At the top of a caddy's post sits the grip by which a caretaker pulls a pool robot along. The post is an aluminium box section, 84 x 28 mm outside with 2 mm walls, open at its top end. Take that end as height 0 and the post's front face as depth 0. Two 3.9 mm screws come through the front wall, 28 mm each side of the middle and 33 mm below the top. A cable hanger, 212 mm wide, bolts flat against the grip's front at depth 0, between heights 137 and 175, with M6 bolts 84 mm each side at height 161. It carries 25 N of cable, about 70 mm forward. Up a kerb the caretaker pulls backward with 150 N at height 280. Two gloved hands need an opening of 220 x 70 mm. The grip stands outdoors; 12,000 a year.

The worst place is the post's mouth, where 150 N x 280 mm = 42 N m has to enter a space only 24 mm deep. A spigot reaches 60 mm down into the post. With its front wall and two sides alone it would see about 42 MPa, more than polypropylene bears. Seven lengthwise ribs raise its modulus to about 2,500 mm³ and bring that down to 17 MPa. They run on up the neck, past the hanger's bolts.

The whole grip is one moulding, open at the back and 3.4 mm thick, so a single core forms the room and all its ribs.

Above the neck the loop leans back by 21°, toward the hands, round an opening about 245 mm wide and 80 mm high. A zigzag of ribs in its lower bar keeps this open channel from twisting. The neck widens to 212 mm to back the hanger over its full width.

The part in build123d (millimetres):

```python
"""Loop handle. z counts up from the post's foot, so that the post's top end, height 0 of the brief, lies at z = 665; x = 0 is the post's front face, and depth runs toward -x."""

import math
from build123d import *

PILOT_4 = 3.1
CLEAR_6 = 6.6
CADDY_WALL = 3.4
POST_W = 84
POST_D = 28
POST_WALL = 2
POST_L = 665
NECK_SCREWS = [(-28, 632), (28, 632)]
LOOP_FOOT, LOOP_LEAN, LOOP_DEPTH = (-21, 788), 21, 44
NECK_RIBS, NECK_WEBS = (-28, -19, -9.5, 0, 9.5, 19, 28), (665, 715)  # 150 N on the loop is 17 MPa at the post's mouth
LOOP_BRACES = [(28, 848), (100, 766), (112, 850), (174, 800)]  # a zigzag of ribs keeps the loop's lower bar from twisting
HANGER_Z, HANGER_Y, HANGER_BOLTS = (802, 840), 106, [(-84, 826), (84, 826)]


def plane(axis, at):
    """The sketch plane across an axis; its coordinates are the other two in alphabetical order."""
    return {"x": Plane.YZ.offset(at), "y": Plane.XZ.offset(-at), "z": Plane.XY.offset(at)}[axis]


def outline(corners):
    """A flat face through corners (u, v), rounded where a radius follows."""
    with BuildSketch() as sketch:
        Polygon(*[c[:2] for c in corners], align=None)
        for u, v, r in (c for c in corners if len(c) > 2 and c[2] > 0):
            fillet(sketch.vertices().sort_by_distance((u, v, 0))[0], r)
    return sketch.face()


def rect(u0, u1, v0, v1, r=0):
    return [(u0, v0, r), (u1, v0, r), (u1, v1, r), (u0, v1, r)]


def both_sides(corners):
    """Corners at u >= 0, followed by their mirror images."""
    return [*corners, *[(-c[0], *c[1:]) for c in corners[::-1] if c[0]]]


def inset(corners, by):
    """Anticlockwise corners with every side moved inward."""
    moved = []
    for a, b, c in zip(corners[-1:] + corners[:-1], corners, corners[1:] + corners[:1]):
        p, q = (Vector(f[1] - t[1], t[0] - f[0]).normalized() for f, t in ((a, b), (b, c)))
        shift = (p + q) * (by / (1 + p.dot(q)))
        radius = max(b[2] - math.copysign(1, p.cross(q).Z) * by, 0.5) if len(b) > 2 and b[2] else 0
        moved.append((b[0] + shift.X, b[1] + shift.Y, radius))
    return moved


def slope(length, angle):
    return abs(length) * math.tan(math.radians(angle))


def prism(axis, a, b, shape):
    """Corners, or a face, extruded along an axis from a to b."""
    face = shape if isinstance(shape, Face) else outline(shape)
    return Solid.extrude(plane(axis, a) * face, plane(axis, b).origin - plane(axis, a).origin)


def taper(axis, *levels):
    """A ruled loft through levels (place on the axis, corners or a face)."""
    faces = [plane(axis, at) * (shape if isinstance(shape, Face) else outline(shape)) for at, shape in levels]
    return Solid.make_loft([f.outer_wire() for f in faces], ruled=True)


def pad(axis, a, b, corners, draft=1.0):
    """A drafted extrusion that has its full size at a and narrows toward b."""
    return taper(axis, (a, corners), (b, inset(corners, math.copysign(slope(b - a, abs(draft)), draft))))


def rod(a, b, d, end=None):
    """A cylinder, or a cone that ends at another diameter, from point to point."""
    way = Vector(b) - Vector(a)
    base = Plane(a, z_dir=way)
    return Solid.make_cone(d / 2, end / 2, way.length, base) if end and end != d else Solid.make_cylinder(d / 2, way.length, base)


def peg(axis, a, b, spot, d, draft=0.0):
    """A boss or hole along an axis, of diameter d at a; with draft it narrows toward b."""
    return rod(*(plane(axis, at).from_local_coords(spot) for at in (a, b)), d, d - 2 * slope(b - a, draft))


def pilot(axis, a, b, spot, d):
    """A drafted hole for a thread-forming screw, with its mouth at a."""
    return peg(axis, a, b, spot, d + 0.12, 0.52)


def flanks(shapes):
    """Features of the left side, with their mirror images."""
    return [*shapes, *(shape.mirror(Plane.XZ) for shape in shapes)]


def loop_x(z):
    return LOOP_FOOT[0] - (z - LOOP_FOOT[1]) * slope(1, LOOP_LEAN)


def loop_form(depth=0.0):
    """The loop handle with its neck and spigot; with depth, the room in it, open at the back."""
    stretch = 1 / math.cos(math.radians(LOOP_LEAN))

    def band(corners, x, by):
        sheet = Plane((LOOP_FOOT[0] + x, 0, LOOP_FOOT[1]), x_dir=(0, 1, 0), z_dir=(1, 0, slope(1, LOOP_LEAN)))
        return (sheet * outline(inset([(y, (z - LOOP_FOOT[1]) * stretch, r) for y, z, r in corners], by))).outer_wire()

    rim = both_sides([(56, 758, 60), (169, 796, 52), (148, 956, 40), (0, 964, 900)])
    hole = both_sides([(135, 844, 24), (123, 927, 12)])
    steps = [(-depth, 9 - 0.6 * depth + depth), (-2.5 - 0.8 * depth, 4 + 0.6 * depth), (-9 - 0.3 * depth, 1 + depth), (-LOOP_DEPTH - 30, depth - 0.6)]
    half, inside = POST_W / 2, POST_W / 2 - POST_WALL - 0.2
    neck = both_sides([(half, POST_L, 0), (half, HANGER_Z[0] - 4, 12), (HANGER_Y, HANGER_Z[0] - 2, 6), (HANGER_Y, HANGER_Z[1], 6)])
    with BuildPart() as loop:
        add(Solid.make_loft([band(rim, x, by) for x, by in steps], ruled=True))
        add(Solid.make_loft([band(hole, x + (k == 0) - (k == 3), -by - (k == 0)) for k, (x, by) in enumerate(steps)], ruled=True), mode=Mode.SUBTRACT)
        add(taper("x", (-depth, inset(neck, 3 + 0.4 * depth)), (-2.5 - 0.6 * depth, inset(neck, 0.6 + depth)), (-62, inset(neck, depth - 0.5))))
        add(pad("x", -POST_WALL - depth, -62, inset(rect(1.5 - inside, inside - 1.5, POST_L - 60, POST_L + 20), depth), -1))
    return loop.part


def behind_loop(shift=0.0):
    edge = [(POST_WALL + 0.3 - POST_D, 500), (POST_WALL + 0.3 - POST_D, POST_L), (-POST_D, POST_L + 8), (-POST_D, 715), (loop_x(760) - LOOP_DEPTH, 760), (loop_x(1060) - LOOP_DEPTH, 1060)]
    return prism("y", -300, 300, [(-300, 500), *[(x + shift, z) for x, z in edge], (-300, 1060)])


def loop_brace(a, b):
    """A rib across the loop's channel, from (y, z) to (y, z)."""
    a, b = Vector(a), Vector(b)
    half = (b - a).normalized().rotate(Axis.Z, 90) * 1.3
    return pad("x", 0, -100, [tuple(p)[:2] for p in (a - half, b - half, b + half, a + half)], 0.52)


with BuildPart() as room:
    add(loop_form(CADDY_WALL))
    add([pad("x", 0, -60, rect(y - 1.15, y + 1.15, POST_L - 62, HANGER_Z[1] + 20), 0.52) for y in NECK_RIBS], mode=Mode.SUBTRACT)
    add([pad("x", 0, -60, rect(-POST_W / 2, POST_W / 2, z - 1.15, z + 1.15), 0.52) for z in NECK_WEBS], mode=Mode.SUBTRACT)
    add(flanks([loop_brace(a, b) for a, b in zip(LOOP_BRACES, LOOP_BRACES[1:])]), mode=Mode.SUBTRACT)
with BuildPart() as loop:
    add(loop_form())
    add(room.part, mode=Mode.SUBTRACT)
    add(behind_loop(), mode=Mode.SUBTRACT)
    add([peg("x", -POST_WALL - 1, -18, spot, 8.4, 1) for spot in NECK_SCREWS])
    add([pilot("x", 0, -18, spot, PILOT_4 + 0.05) for spot in NECK_SCREWS], mode=Mode.SUBTRACT)
    add([peg("x", 1, -6, spot, CLEAR_6) for spot in HANGER_BOLTS], mode=Mode.SUBTRACT)

result = loop.part
```
